A robot's hollow forearm has a hand hole for reaching the cable clamp inside, and this part shuts it against sand and splashes while the forearm turns. The hole is 94 × 44 mm, midway across a flat pad that is at least 66 mm wide and reaches at least 80 mm lengthwise to either side of the hole's middle; round it runs a recess of 108 × 58 mm, 2.7 mm deep, for a foam gasket that is 4 mm thick when free. Two M5 threads lie on the long centre line, 60 mm to either side of the middle. It is opened only for service, and 400 are needed a year.

A flat plate is enough, because the recess already sets how far the foam is squeezed: the plate comes to rest on the pad round it, and the screws can't crush the gasket below 2.7 mm.

I laser-cut it from 2 mm mild steel and paint it. It measures 140 × 62 mm. That overlaps the recess by 2 mm along the sides, where it only has to land on metal, and by 16 mm at the ends, where the screws go. Their 5.5 mm holes lie 10 mm from the ends.

The corners have a 16 mm radius, so no sharp corner stands out on a turning arm. Two screws keep opening quick. The gasket is glued to the plate and comes away with it.

The part in build123d (millimetres):

```python
"""Hatch, drawn where it sits on the forearm, whose axis is X.

The middle of the hand hole is at x = 357, z = 0, the pad's face at y = -95, and -Y points outward.
"""

import math
from dataclasses import dataclass, field
from build123d import *

def spot(axis, level, at=(0, 0)):
    """The point at a level along an axis ("Y" or "-Y")."""
    return Vector({"X": (level, *at), "Y": (at[0], level, at[1]), "Z": (*at, level)}[axis[-1]])


def sign(way):
    return -1 if way[0] == "-" else 1


def facing(way, level, at=(0, 0), turn=0):
    """A place whose z points that way."""
    return Plane(spot(way, level, at), x_dir=spot(way, 0, (1, 0)), z_dir=spot(way, sign(way))).location * Rot(0, 0, turn)


def outline(*corners):
    """A closed outline as (start, middle of an arc or None, end). A corner's third number rounds it, or chamfers it if negative."""
    bends = []
    for before, here, after in zip(corners[-1:] + corners[:-1], corners, corners[1:] + corners[:1]):
        p, size = Vector(here[:2]), here[2] if len(here) > 2 else 0
        a, b = (Vector(before[:2]) - p).normalized(), (Vector(after[:2]) - p).normalized()
        half = math.radians(a.get_angle(b)) / 2
        back = size / math.tan(half) if size > 0 else -size
        middle = tuple(p + (a + b).normalized() * (size / math.sin(half) - size))[:2] if size > 0 else None
        bends.append((tuple(p + a * back)[:2], middle, tuple(p + b * back)[:2]))
    return linked(bends)


def linked(bends):
    parts = [part for bend, after in zip(bends, bends[1:] + bends[:1]) for part in (bend, (bend[2], None, after[0]))]
    return [part for part in parts if math.dist(part[0], part[2]) > 1e-6]


def oblong(u0, u1, v0, v1, corner=0):
    return outline((u0, v0, corner), (u1, v0, corner), (u1, v1, corner), (u0, v1, corner))


def sketch(parts, plane):
    with BuildSketch(plane) as drawn:
        with BuildLine():
            for start, middle, end in parts:
                ThreePointArc(start, middle, end) if middle else Line(start, end)
        make_face()
    return drawn.sketch


def square_to(axis, level):
    return {"X": Plane.YZ.offset(level), "Y": Plane.XZ.offset(-level), "Z": Plane.XY.offset(level)}[axis[-1]]


def slab(parts, axis, start, end, draft=0, edge=0, mode=Mode.ADD, on=Location()):
    """Extrudes an outline between two levels, with draft toward the end and a radius round it."""
    way = spot(axis, math.copysign(1, end - start))
    face = sketch(parts, square_to(axis, start)).face()
    with BuildPart() as block:
        extrude(face if face.normal_at().dot(way) > 0 else -face, abs(end - start), taper=draft)
        if edge:
            fillet(block.faces().sort_by(Axis((0, 0, 0), way))[-1].edges(), edge)
    add(on * block.part, mode=mode)


def turned(profile, axis="Z", at=(0, 0), mode=Mode.ADD):
    """Revolves corners (radius, level) about an axis through at."""
    across, along = spot(axis, 0, (0, -1)), spot(axis, 1)
    plane = Plane(spot(axis, 0, at), x_dir=across, z_dir=across.cross(along))
    revolve(sketch(outline(*profile), plane), Axis(plane.origin, along), mode=mode)


PITCH = {3: 0.5, 4: 0.7, 5: 0.8, 6: 1, 8: 1.25, 10: 1.5, 12: 1.75, 16: 2, 20: 2.5}
CLEARANCE = {3: 3.4, 4: 4.5, 5: 5.5, 6: 6.6, 8: 9, 10: 11, 12: 13.5, 16: 17.5}  # ISO 273, medium
DRILL_POINT = 0.3  # height of a 118 degree point, in diameters; drills over 25 are flat, but for those that a reamer follows


@dataclass
class Holes:
    """Drilled holes with their mouths at a level; tap and tap_deep if threaded, sink the diameter of a countersink."""
    way: str
    level: float
    points: list
    d: float
    deep: float
    tap: float = 0
    tap_deep: float = 0
    reamed: bool = False
    on: Location = field(default_factory=Location)
    sink: float = 0

    @property
    def places(self):
        return [self.on * facing(self.way, self.level, p) for p in self.points]

    def cutters(self):
        r, above = self.d / 2, 2
        mouth = [(r, -self.tap_deep), (self.tap / 2, -self.tap_deep), (self.tap / 2, above)] if self.tap else [(r, above)]
        if self.sink:
            mouth[-1:] = [(self.tap / 2, (self.tap - self.sink) / 2), (self.sink / 2 + above, above)]
        with BuildPart() as drill:
            turned([(0, -self.deep - DRILL_POINT * self.d * (self.d <= 25 or self.reamed)), (r, -self.deep), *mouth, (0, above)])
        return [place * drill.part for place in self.places]


def tapped(way, level, points, size, grip, pitch=0, on=Location()):
    """Threads for screws that go grip deep: tapped two pitches further, drilled three more."""
    pitch = pitch or PITCH[size]
    return Holes(way, level, points, round(size - pitch, 1), grip + 5 * pitch, size, grip + 2 * pitch, on=on)


@dataclass
class Bolts:
    """A screwed joint: the heads look toward way and bear at head; the thread begins at joint."""
    size: int
    length: int
    way: str
    head: float
    joint: float
    points: list
    on: Location = field(default_factory=Location)
    kind: str = "Screw"

    @property
    def name(self):
        return f"{self.kind} M{self.size}x{self.length}"

    @property
    def clear(self):
        return Holes(self.way, self.head, self.points, CLEARANCE[self.size], abs(self.head - self.joint) + 1)

    @property
    def thread(self):
        return tapped(self.way, self.joint, self.points, self.size, self.length - abs(self.head - self.joint), on=self.on)


def machine(*cuts):
    """Makes all cuts, the drilled holes last."""
    for drilled in (False, True):
        cutters = [cutter for cut in cuts if isinstance(cut, Holes) == drilled for cutter in cut.cutters()]
        if cutters:
            add(cutters, mode=Mode.SUBTRACT)


HATCH_FACE = -95
HATCH_SPAN = (287, 427, -31, 31)
HATCH_SCREWS = Bolts(5, 10, "-Y", HATCH_FACE - 2, HATCH_FACE, [(297, 0), (417, 0)], kind="Black button screw")


def plate(parts, axis, start, end, *cuts):
    with BuildPart() as part:
        slab(parts, axis, start, end)
        machine(*cuts)
    return part.part


result = plate(oblong(*HATCH_SPAN, 16), 'Y', HATCH_SCREWS.head, HATCH_FACE, HATCH_SCREWS.clear)
```
